Two mirrors steer the beam in a laser scan head, and this block holds their motors. From the first mirror's centre, a 19 mm beam arrives level from behind. That mirror turns ±11° about a vertical axis and sends it right; the second, 40 mm to the right, turns ±11° about an axis parallel to the incoming beam and sends it down. The mirrors are 50 mm wide and 34 and 66 mm long, and go in through the motors' seats. The motors, 45 mm in diameter, end 41 mm above and 57 mm ahead of the centre; 20 mm of each barrel is free for a seat, and a clamp with two M4 screws grips the rest. The head's floor, with dowels and M5 screws, lies 30 mm below, its back 75 mm behind with a 6 mm foam ring. Cooling air must stay out of the beam's way. Room: 34 mm left, where a cable gland stands out from the head's back, and 105 right. 40 a year.

The two axes must stay square and 40 mm apart, so both seats are bored in one solid 6061 block, 122 x 147.5 x 91 mm. Separate brackets would each add an error, and would leave the mirrors in the cooling air.

Each motor sits 20 mm deep in a 45 mm H7 bore. The mirrors are 50 mm wide and would not pass it, so two 6 mm notches open each bore to 54 mm on a diagonal. The mirror goes in turned to 45°.

Inside is a chamber of 107 x 109 mm. Once motors and clamps close the bores and notches, it is open only at the floor and at a 34 mm inlet behind. At full swing the first mirror's edge reaches 21.6 mm to the left, and the wall stands at 25 mm. The rear face ends 4.5 mm before the head's back, which squeezes the foam ring by a quarter and shuts out the air.

Below, one dowel enters a hole and the other a slot pointing at it, so the block always returns to the same place.

The part in FreeCAD (millimetres):

```python
"""Scanner block."""

import FreeCAD as App
import Part
from FreeCAD import Vector

REAR = Vector(0, 1, 0)
UP = Vector(0, 0, 1)
FRONT = -REAR
DOWN = -UP
BOTH = (-1, 1)
LEAD_IN = 0.5
DOWEL_D = 4
DOWEL_HOLE = 7
DOWEL_SLOT = 5
PLATE = 10
HEAD_YS = (-140, 85)
HEAD_ZS = (-40, 137)
FLOOR_Z = HEAD_ZS[0] + PLATE
BACK_Y = HEAD_YS[1] - PLATE
POCKET_R = 10
MIRROR_GAP = 40
X_MIRROR_L = 34
Y_MIRROR_L = 66
MIRROR_NECK = 24
GALVO_D = 45
GALVO_SEAT = 34
CLAMP_T = 14
CLAMP_HOLES = [(-22, -22), (-22, 22)]
X_GALVO_Z, Y_GALVO_Y = MIRROR_NECK + X_MIRROR_L / 2, -MIRROR_NECK - Y_MIRROR_L / 2
BEAM_SEAL, FOAM_SQUEEZE, NOTCH_D, NOTCH_AT = (58, 35, 6), 0.25, 6, 17
SCANNER_XS, SCANNER_TOP = (-32, 90), X_GALVO_Z + GALVO_SEAT - CLAMP_T
SCANNER_YS = (Y_GALVO_Y - GALVO_SEAT + CLAMP_T, BACK_Y - BEAM_SEAL[2] * (1 - FOAM_SQUEEZE))
CHAMBER_XS, CHAMBER_YS, CHAMBER_TOP, INLET_D = (-25, 82), (-52, 57), 39, 34
SCANNER_SCREWS, SCANNER_DOWELS = [(-20, -64), (78, -64), (-22, 63), (80, 63)], [(-8, y) for y in (63, -64)]


def block(xs, ys, zs):
    return Part.makeBox(xs[1] - xs[0], ys[1] - ys[0], zs[1] - zs[0], Vector(xs[0], ys[0], zs[0]))


def holes(shape, points, way, d, depth, mouth=0):
    """Flat-ended holes from the points; mouth is a 45 degree lead-in or countersink."""
    for p in points:
        shape = shape.cut(Part.makeCylinder(d / 2, depth, Vector(*p), way))
        if mouth:
            shape = shape.cut(Part.makeCone(d / 2 + mouth, d / 2, mouth, Vector(*p), way))
    return shape


def dowel_holes(shape, points, way):
    return holes(shape, points, way, DOWEL_D, DOWEL_HOLE, LEAD_IN)


def slot_outline(centre, along, across, length, width):
    """A round-ended slot, length over all."""
    reach = along * ((length - width) / 2)
    side = across * (width / 2)
    tip = along * (length / 2)
    a, b = centre - reach - side, centre + reach - side
    c, d = centre + reach + side, centre - reach + side
    return Part.Wire([
        Part.LineSegment(a, b).toShape(),
        Part.Arc(b, centre + tip, c).toShape(),
        Part.LineSegment(c, d).toShape(),
        Part.Arc(d, centre - tip, a).toShape(),
    ])


def dowel_hole_and_slot(shape, points, way):
    """The hole locates; the slot points at it, so it clocks the piece whatever the dowels' distance."""
    hole, slot = [Vector(*p) for p in points]
    shape = dowel_holes(shape, [hole], way)
    along = (slot - hole).normalize()
    across = way.cross(along)
    straight = Part.Face(slot_outline(slot, along, across, DOWEL_SLOT, DOWEL_D)).extrude(way * DOWEL_HOLE)
    mouth = Part.makeLoft([
        slot_outline(slot, along, across, DOWEL_SLOT + 2 * LEAD_IN, DOWEL_D + 2 * LEAD_IN),
        slot_outline(slot + way * LEAD_IN, along, across, DOWEL_SLOT, DOWEL_D),
    ], True, True)
    return shape.cut(straight).cut(mouth)


# about the X mirror's middle
scanner = block(SCANNER_XS, SCANNER_YS, (FLOOR_Z, SCANNER_TOP))
chamber = block(CHAMBER_XS, CHAMBER_YS, (FLOOR_Z, CHAMBER_TOP))
chamber = chamber.makeFillet(POCKET_R, [e for e in chamber.Edges if e.BoundBox.ZLength > 1])
scanner = scanner.cut(chamber)
scanner = holes(scanner, [(0, 0, SCANNER_TOP)], DOWN, GALVO_D, SCANNER_TOP, LEAD_IN)  # H7 seats of the two galvanometers
scanner = holes(scanner, [(MIRROR_GAP, SCANNER_YS[0], 0)], REAR, GALVO_D, -SCANNER_YS[0], LEAD_IN)
scanner = holes(scanner, [(side * NOTCH_AT, -side * NOTCH_AT, SCANNER_TOP) for side in BOTH], DOWN, NOTCH_D, SCANNER_TOP)  # the mirrors go in through these notches
scanner = holes(scanner, [(MIRROR_GAP + side * NOTCH_AT, SCANNER_YS[0], -side * NOTCH_AT) for side in BOTH], REAR, NOTCH_D, -SCANNER_YS[0])
scanner = holes(scanner, [(0, SCANNER_YS[1], 0)], FRONT, INLET_D, SCANNER_YS[1])
scanner = holes(scanner, [(x, y, SCANNER_TOP) for x, y in CLAMP_HOLES], DOWN, 4, 14)
scanner = holes(scanner, [(MIRROR_GAP + x, SCANNER_YS[0], z) for x, z in CLAMP_HOLES], REAR, 4, 14)
scanner = holes(scanner, [(x, y, FLOOR_Z) for x, y in SCANNER_SCREWS], UP, 5, 13)
scanner = dowel_hole_and_slot(scanner, [(x, y, FLOOR_Z) for x, y in SCANNER_DOWELS], UP)

result = scanner.removeSplitter()
Part.show(result)
```
